We need the corner post for a welded stand that carries a robot arm. Take the top of the foot plate as datum. The underside of the stand's top plate lies 358 mm above it. Two 60 mm square rails meet the post at right angles, flush with its top, and two 40 mm square rails meet it with their centres 125 mm up. All are welded on, so each needs a side at least as wide as itself. The foot plate has a 20 mm hole under the post's centre.

When the robot's waist hits its end stop, the post takes 4.7 kN sideways in any direction, with both ends held. Along its length it takes 2.5 kN. It stands in a press shop with oil mist. We build 1,200 a year.

The post needs flat faces for the rails and has to resist bending from any side. Square tube gives both, and a square saw cut at each end is all the work it takes.

I choose 60 mm tube, so the top rails meet a face of their own width. It is cut to 358 mm. With both ends held, the side load bends it by 4.7 kN x 358 / 2 = 841 N m. A 5 mm wall gives a section modulus of about 17,300 mm³, so the stress is 49 MPa across the flats and under 70 MPa across the corners. Plain S235 is enough, and it welds easily. The 2.5 kN along the post adds only about 2 MPa.

The post has no vent of its own, since welding gas leaves through the hole in the foot plate. It is painted with the finished frame against the oil mist.

The part in CadQuery (millimetres):

```python
"""Leg. It lies along x with its middle on the origin, so the foot plate's top is 179 mm from there; both ends are alike, and either may stand on it."""

import cadquery as cq

PEDESTAL_H = 390
TOP_T = 20
LEG = 60
LEG_WALL = 5
FOOT_T = 12
TUBE_CORNER = 8


def square_bar(size, corner, length):
    return cq.Workplane("YZ").rect(size, size).extrude(length / 2, both=True).edges("|X").fillet(corner)


def sawn_tube(size, wall, corner, length):
    """Square tube along x."""
    return square_bar(size, corner, length).cut(square_bar(size - 2 * wall, corner - wall, length))


LEG_L = PEDESTAL_H - TOP_T - FOOT_T

result = sawn_tube(LEG, LEG_WALL, TUBE_CORNER, LEG_L)
```
